A valve actuator has a hand drive for air failures. Its handwheel turns a fixed bronze nut, and this screw travels through the nut without turning. It pulls or pushes a rod from the piston. In air service it stays in its middle position and must leave the rod free.

From the valve's axis:
- Nut: Tr24x5 left hand, 184.3 to 216.5 mm, so that clockwise shuts.
- Rod: 10 mm, with a 14 mm head 13 mm long. The head's inner face moves from 213.7 to 249 mm. Leave 3 mm beyond each end.
- Housing: bore 24.5 mm, end wall at 97 mm. A fixed 6 mm key sits at 178 to 184 mm, its inner face 8.05 mm off the centre line.
- Plug in the outer end: M16x1.5, 18 mm long, shoulder at 283 mm in the middle position.

Travel is 40.2 mm each way, and the force at most 7.6 kN. The screw must hold when the wheel is let go. It is greased but not sealed against hosing. We need 3,000 a year.

A hollow screw lets the rod's head float inside it. The room between the inner step and the plug is 54.3 mm: 35.3 of stroke, 13 of head and 3 at each end. Air can work the piston without touching the screw.

- **Length:** 145 mm. In the middle its inner end is at 138 mm, 41 mm from the wall, enough for the travel.
- **Bores:** 10.5 mm for the rod, then 14.5 mm for its head, then M16x1.5 for the plug.
- **Strength:** at the thread's root the 14.5 mm bore and the keyway leave about 97 mm². 7,600 / 97 = 78 MPa.
- **Holding:** a 5 mm lead on 21.5 mm is 4.2°. Friction of 0.12 on the thread's 15° flanks holds up to 7.1°, so the screw stays put.
- **Keyway:** 6.1 mm wide, open at the inner end and 91 mm long, so the key never reaches its end.

It is turned and milled from 303, which machines easily and resists the wet. The thread is chamfered to its root at both ends, which leaves no thin feather to break off.

The model, in build123d:

```python
"""Jack screw. Z runs outward from its inner end, which lies 138 mm from the valve's axis in the middle position."""

import math
from build123d import *

CUT = Mode.SUBTRACT
MODULE = 2.5
TEETH = 18
PITCH_R = MODULE * TEETH / 2
STROKE = PITCH_R * math.pi / 2
WALL_X = 97
NOSE_X = 184
JACK_D, JACK_LEAD, JACK_ROOT, JACK_TIP, JACK_START, JACK_TRAVEL = 24, 5, 18.5, 1.8, -2.5, 41  # Tr24x5 left hand
JACK_CHAMFER = 2  # the threads of screw and nut are chamfered to their roots at both ends
JACK_X, JACK_L, JACK_THREAD, JACK_KEY, JACK_KEY_R = WALL_X + JACK_TRAVEL, 145, 112, 6, 8
ROD_D = 10
HEAD_D = 14
HEAD_L = 13
PLAY = 3
MARKER_D = 16
MARKER_SHANK = 18
HEAD_X = JACK_X + JACK_L - MARKER_SHANK - PLAY - STROKE - HEAD_L


def outline(corners, plane=Plane.XY):
    """A face from corners (u, v), or (u, v, radius) where they are rounded."""
    anticlockwise = sum(a[0] * b[1] - a[1] * b[0] for a, b in zip(corners, corners[1:] + corners[:1])) > 0
    with BuildSketch(plane) as face:
        Polygon(*[c[:2] for c in corners][::1 if anticlockwise else -1], align=None)
        for u, v, radius in (c for c in corners if len(c) == 3):
            fillet(face.vertices().sort_by_distance((u, v, 0))[0], radius)
    return face.sketch


def turned(profile, at=Location(), mode=Mode.ADD):
    """Revolves corners (radius, height) about the Z of a place."""
    add(at * revolve(outline(profile, Plane.XZ), Axis.Z, mode=Mode.PRIVATE), mode=mode)


def rod(d, z0, z1, at=Location(), mode=Mode.ADD):
    turned([(0, z0), (d / 2, z0), (d / 2, z1), (0, z1)], at, mode)


def groove(radius, floor, z, width):
    return [(radius, z), (floor, z), (floor, z + width), (radius, z + width)]


JACK_R, JACK_FLOOR, KEYWAY_L = JACK_D / 2, HEAD_X - PLAY - JACK_X, NOSE_X - WALL_X + 1
JACK_PROFILE = [(JACK_ROOT / 2, 0), (JACK_R, JACK_CHAMFER), (JACK_R, JACK_L - 0.3), (JACK_R - 0.3, JACK_L)]
JACK_RELIEF = (JACK_R, JACK_ROOT / 2 - 0.1, JACK_THREAD, 10)
JACK_RUN_OUT = [(JACK_R, JACK_THREAD - JACK_CHAMFER), (JACK_RELIEF[1], JACK_THREAD)]
JACK_TAP, ROD_CLEAR = MARKER_SHANK + 2.5, ROD_D + 0.5


def trapezoidal(root, crest, first, last):
    """Cuts the left-hand groove of Tr24x5; its middle passes +X at the height first."""
    half = JACK_TIP / 2 + abs(crest - root) * math.tan(math.radians(15))
    section = outline([(root, -JACK_TIP / 2), (root, JACK_TIP / 2), (crest, half), (crest, -half)], Plane.XZ)
    turn = Solid.sweep(section.face(), Wire(Edge.make_helix(JACK_LEAD, JACK_LEAD, root, lefthand=True)), is_frenet=True)
    for k in range(math.ceil((last - first) / JACK_LEAD)):
        add(Pos(0, 0, first + k * JACK_LEAD) * turn, mode=CUT)


with BuildPart() as jack:
    turned([(0, 0), *JACK_PROFILE, (0, JACK_L)])
    turned(JACK_RUN_OUT + groove(*JACK_RELIEF)[2:], mode=CUT)
    trapezoidal(JACK_ROOT / 2, JACK_R + 0.3, JACK_START, JACK_THREAD + 2)
    rod(ROD_CLEAR, 0, JACK_L, mode=CUT)
    rod(HEAD_D + 0.5, JACK_FLOOR, JACK_L, mode=CUT)  # the rod's head floats here
    with BuildSketch(Plane.ZX.offset(JACK_KEY_R)):
        SlotCenterPoint((0, 0), (KEYWAY_L, 0), JACK_KEY + 0.1)
    extrude(amount=JACK_R, mode=CUT)
    rod(MARKER_D, JACK_L - JACK_TAP, JACK_L, mode=CUT)

result = jack.part
```
